- Keeps rain and fingers off a satellite receiver at the top of an aircraft's mast.
- Datum: the flat rim of the round base below, 55 mm in outside diameter. Inside the rim a ring 51.5 mm across stands 2 mm up.
- The receiver lies on the base: a disc 46 mm across with a 25 mm square ceramic aerial whose top is 5.2 mm above the datum.
- Signals arrive from the whole sky through this part, and a compass sits on the same disc, so it must disturb neither.
- Nothing limits it above. Load: its own weight at 2.5 g, and handling.
- Sun, showers, up to 40 °C.
- Wanted: 60 a year.

Radio waves must pass and the compass must not be pulled, which rules out metal. Sixty a year don't justify a mould, so the cover is printed in black PA12 powder.

It is a plain cap, 55 mm across to match the base and 8 mm high. The recess is 51.8 mm across, which leaves 0.15 mm all round the base's ring for glue; the ring centres the cap while it sets. At 6.4 mm deep, the recess clears the aerial by 1.2 mm.

Side and roof are 1.6 mm thick. The top edge is rounded to 3 mm, so it sheds water and doesn't catch on sleeves. The inside corner stays square, which thins the wall there to about 1 mm. That is enough for a part that carries only itself.

The model, in build123d:

```python
"""Puck cover."""

from build123d import *

PUCK_D = 55
PUCK_WALL = 1.6
PUCK_COVER_H = 8
LOW = (Align.CENTER, Align.CENTER, Align.MIN)
HIGH = (Align.CENTER, Align.CENTER, Align.MAX)


def bore(place, d, depth, lead_in=0.0):
    """A flat-bottomed hole that goes down from place."""
    with Locations(place):
        Cylinder(d / 2, depth, align=HIGH, mode=Mode.SUBTRACT)
        if lead_in:
            Cone(d / 2, d / 2 + lead_in, lead_in, align=HIGH, mode=Mode.SUBTRACT)


with BuildPart() as cover:
    Cylinder(PUCK_D / 2, PUCK_COVER_H, align=LOW)
    fillet(cover.edges().sort_by(Axis.Z)[-1], 3)
    bore(Rot(180, 0, 0), PUCK_D - 2 * PUCK_WALL, PUCK_COVER_H - PUCK_WALL)

result = cover.part
```
